- Wheel centre for a learner's robot: carries a rubber tyre and takes the drive from a gearmotor's shaft.
- Datum: the tyre's middle plane on the axle, z outward.
- Shaft: acetal, 5.4 mm with flats 3.7 apart, from a shoulder at z -16 to its end at z -8.5. The wheel must hold on it without loose fasteners.
- Behind it, standing still: a wall up to z -16 with a 15 mm hole round the axle, in it an 8 mm bearing ring up to z -16.3, a 4 mm peg up to z -15.5, centred 11.25 mm from the axle, and two screw heads up to z -13.6, centred 22.3 mm from the axle.
- Tyre: 65 mm outside, two beads 2.4 mm wide at z ±8.2 to ±10.6, free bore 47.2 mm, to be stretched 2 to 3 %.
- Radial load 4.4 N at z 0, torque 0.08 N m at most.
- Indoors. Two per robot, 8,000 a year.

The shaft ends 8.5 mm short of the tyre's middle, so a 13 mm hub reaches inward to the shoulder at z -16, 0.3 mm clear of the bearing ring. The rim's edge stops at z -12 and passes the screw heads with 1.6 mm to spare.

ABS, injection moulded, is tough enough: at 80 N mm the flats press with about 80 x 6 / (3.9² x 7.5) = 4 MPa. The socket is only 0.02 mm under the shaft. Since a moulded socket may come out wide, four small ribs stand 3.5 mm apart across the flats and crush as the shaft enters.

The beads sit on a 48.4 mm barrel, between a 51 mm lip and a low inner rib. Those grooves need two slides in the mould.

Five spokes, 2.8 mm thick, join hub and barrel. Each has a 1.6 mm web behind it, with a round pad for an ejector.

CAD program (FreeCAD, mm):

```python
"""Rim."""

import math
import FreeCAD as App
import Part
from FreeCAD import Vector

SHEET = 1.5
PRESS, CRUSH, RIB_R = 0.02, 0.2, 0.25  # a moulded socket is a light press, and four crush ribs in it grip if it comes out wide
TRACK = 134
BASE_W = 102
DRAFT = 1
BOX_T = 18.8
SHAFT_D = 5.4
SHAFT_FLATS = 3.7
SHAFT_OUT = 9
SHAFT_FLAT_L = 7.5
SHAFT_END = BOX_T / 2 + SHAFT_OUT
SHOULDER = SHAFT_END - SHAFT_FLAT_L
BOX_Y = BASE_W / 2 - SHEET - BOX_T / 2
RIM_D, RIM_W, RIM_LIP, BARREL_D, RIM_MOUTH = 51, 24, 1.4, 48.4, 44.8
BEAD_W, LEDGE_Z, LEDGE_D = 2.4, 3, 41
SPOKES, SPOKE_TIP_W, SPOKE_ROOT_W, SPOKE_FACE, SPOKE_KNEE = 5, 5, 8.4, 11.6, (20.3, 10.4)
STAR_D, DISH_D, DISH_FLOOR, CAP_D, CAP_TOP, DIMPLE_R = 22, 18, 5.3, 9.4, 8.3, 12.5
MOCK_NUTS, MOCK_NUT_R = 4, 6.3
HUB_D = 13
RIB_PITCH, RIB_START = 2.4, 1
SPOKE_T, WEB_T, WEB_END, EJECTOR_R, EJECTOR_D = 2.8, 1.6, -2, 18.5, 2.6  # a web stands behind each spoke, with a pad for an ejector
HUB_END = BOX_Y + SHOULDER - TRACK / 2
SLOPE = math.tan(math.radians(DRAFT))
Z_AXIS = Vector(0, 0, 1)


def post(diameter, z0, z1, slope=SLOPE):
    """A drafted round boss or cored hole, of that diameter at z0 and growing toward z1."""
    return Part.makeCone(diameter / 2, diameter / 2 + slope * (z1 - z0), z1 - z0, Vector(0, 0, z0))


def drafted(x0, x1, width, z0, z1, slope=SLOPE):
    """A bar along x, of that width at z0 and narrowing toward z1."""
    a = width / 2
    b = a - slope * abs(z1 - z0)
    corners = [Vector(x0, -a, z0), Vector(x0, a, z0), Vector(x0, b, z1), Vector(x0, -b, z1)]
    return Part.Face(Part.makePolygon(corners + corners[:1])).extrude(Vector(x1 - x0, 0, 0))


def turned(points):
    """A section (r, z) in the plane XZ."""
    corners = [Vector(r, 0, z) for r, z in points]
    return Part.Face(Part.makePolygon(corners + corners[:1]))


def revolved(points):
    return turned(points).revolve(Vector(0, 0, 0), Z_AXIS, 360)


def around(shape, count, start_angle=0):
    """Copies of a shape, evenly spaced about the z axis."""
    return [shape.rotated(Vector(0, 0, 0), Z_AXIS, start_angle + i * 360 / count) for i in range(count)]


def spoke_window():
    """The opening between two spokes, about +x, running out past the barrel."""
    half = math.pi / SPOKES
    on_spoke = lambda r, w: (r * math.cos(half) + w / 2 * math.sin(half), r * math.sin(half) - w / 2 * math.cos(half))
    lean = (SPOKE_ROOT_W - SPOKE_TIP_W) / (SPOKE_KNEE[0] - STAR_D / 2)
    root, tip = on_spoke(STAR_D / 2 + 3, SPOKE_ROOT_W - 3 * lean - 1), on_spoke(RIM_D / 2, SPOKE_TIP_W - 1)
    top = RIM_W / 2
    height = top - LEDGE_Z
    inset = SLOPE * height

    # the two straight sides, run inward until they meet; the slanted sweep gives them their draft
    angle = math.atan2(tip[1] - root[1], tip[0] - root[0])
    apex = root[0] - root[1] / math.tan(angle)
    far = RIM_D / 2
    far_y = (far - apex) * math.tan(angle)
    corners = [Vector(apex, 0, top), Vector(far, -far_y, top), Vector(far, far_y, top)]
    wedge = Part.Face(Part.makePolygon(corners + corners[:1])).extrude(Vector(inset / math.sin(angle), 0, -height))

    # the round inner end, through both roots and the edge of the star
    sag = root[0] - STAR_D / 2
    radius = (sag ** 2 + root[1] ** 2) / (2 * sag)
    nose = Part.makeCone(radius - inset, radius, height, Vector(STAR_D / 2 + radius, 0, LEDGE_Z))
    beyond = Part.makeBox(RIM_D, 2 * RIM_D, height, Vector(root[0] + 0.8, -RIM_D, LEDGE_Z))
    return wedge.common(nose.fuse(beyond)).removeSplitter()


def spoke_hollow():
    """The ring-shaped room behind the spokes."""
    inner, outer = STAR_D / 2 - 0.3, LEDGE_D / 2
    return revolved([(inner - 0.3, LEDGE_Z), (inner, SPOKE_FACE - SPOKE_T), (outer - 0.3, SPOKE_KNEE[1] - SPOKE_T), (outer, LEDGE_Z)])


def spoke_web():
    """The web behind the spoke on +x, from the hub to the barrel."""
    root, rim = SPOKE_FACE - SPOKE_T + 0.3, RIM_MOUTH / 2 + 0.4
    side = [(HUB_D / 2, LEDGE_Z + 0.5), (DISH_D / 2 + 0.8, LEDGE_Z + 0.5), (DISH_D / 2 + 0.8, root), (SPOKE_KNEE[0] + 0.5, SPOKE_KNEE[1] - SPOKE_T + 0.3), (rim, LEDGE_Z), (rim, WEB_END), (HUB_D / 2, LEDGE_Z - 1)]
    plate = turned(side).translated(Vector(0, -WEB_T, 0)).extrude(Vector(0, 2 * WEB_T, 0))
    root_w = WEB_T + 2 * SLOPE * root  # the web is WEB_T thick at z = 0
    web = drafted(0, RIM_D, root_w, root, WEB_END).common(plate)
    pad = post(EJECTOR_D, WEB_END + 0.5, root - 0.5).translated(Vector(EJECTOR_R, 0, 0))
    return web.fuse(pad).removeSplitter()


lip, barrel, mouth, edge = RIM_D / 2, BARREL_D / 2, RIM_MOUTH / 2, RIM_W / 2
bead = edge - RIM_LIP - BEAD_W
outside = [(lip - 0.3, edge), (lip, edge - 0.3), (lip, edge - RIM_LIP), (barrel, edge - RIM_LIP), (barrel, bead), (barrel + 1, bead - 0.1), (barrel + 1, bead - 1.1), (barrel, bead - 1.2)]
inside = [(mouth + 0.4, -edge), (mouth, 0.4 - edge), (mouth - 0.25, LEDGE_Z), (LEDGE_D / 2 - 0.5, LEDGE_Z), (LEDGE_D / 2 - 0.5, LEDGE_Z + 1.3), (mouth - 0.3, LEDGE_Z + 1.5), (mouth - 0.1, edge - 0.5), (mouth + 0.4, edge)]

face = [(DISH_D / 2 + 0.2, SPOKE_FACE), (STAR_D / 2, SPOKE_FACE), SPOKE_KNEE, (mouth - 0.9, SPOKE_KNEE[1] - 0.9), (mouth + 0.4, SPOKE_KNEE[1] - 4), (mouth + 0.4, LEDGE_Z)]
dish = [(0, LEDGE_Z), (0, CAP_TOP), (CAP_D / 2 - 0.3, CAP_TOP), (CAP_D / 2, CAP_TOP - 0.3), (CAP_D / 2 + 0.1, DISH_FLOOR), (DISH_D / 2 - 1.8, DISH_FLOOR), (DISH_D / 2 - 0.8, DISH_FLOOR + 1)]
star = revolved(face + dish).rotated(Vector(0, 0, 0), Z_AXIS, 180 / SPOKES)  # the seam falls in a window, so no spoke is split
for window in around(spoke_window(), SPOKES, 180 / SPOKES):
    star = star.cut(window)
dimple = Part.makeCylinder(0.5, 1.2, Vector(DIMPLE_R, 0, SPOKE_FACE - 0.6))
for d in around(dimple, SPOKES):
    star = star.cut(d)
nut = Part.makeCone(0.7, 0.5, 1.6, Vector(MOCK_NUT_R, 0, DISH_FLOOR))  # mock wheel nuts
star = star.multiFuse(around(nut, MOCK_NUTS, 45)).removeSplitter()

rim = revolved(outside + [(r, -z) for r, z in outside[::-1]] + inside)
rim = rim.fuse(star).removeSplitter()
rim = rim.cut(spoke_hollow())
rim = rim.multiFuse(around(spoke_web(), SPOKES) + [post(HUB_D, HUB_END, LEDGE_Z)]).removeSplitter()

socket_end = HUB_END + SHAFT_FLAT_L + 0.5  # takes a TT gearmotor shaft
socket = Part.makeCylinder((SHAFT_D - PRESS) / 2, socket_end - HUB_END, Vector(0, 0, HUB_END))
socket = socket.rotated(Vector(0, 0, 0), Z_AXIS, 90)
socket = socket.common(drafted(-SHAFT_D, SHAFT_D, SHAFT_FLATS - PRESS, HUB_END, socket_end, 0))
rim = rim.cut(socket)

rib_y = (SHAFT_FLATS - CRUSH + 2 * RIB_R) / 2
ribs = [
    Part.makeCylinder(RIB_R, socket_end - HUB_END - RIB_START, Vector(x, y, HUB_END + RIB_START))
    for x in (-RIB_PITCH / 2, RIB_PITCH / 2)
    for y in (-rib_y, rib_y)
]
rim = rim.multiFuse(ribs).removeSplitter()

core_end = CAP_TOP - 2
core_slope = math.tan(math.radians(0.6))
core = post(SHAFT_D - CRUSH, socket_end, core_end, -core_slope).rotated(Vector(0, 0, 0), Z_AXIS, 90)
core = core.common(drafted(-SHAFT_D, SHAFT_D, SHAFT_FLATS - CRUSH - 0.1, socket_end, core_end, core_slope))
rim = rim.cut(core).removeSplitter()

end_edges = [e for e in rim.Edges if e.BoundBox.ZMax < HUB_END + 0.1]
rim = rim.makeChamfer(0.3, end_edges)

result = rim
Part.show(result)
```
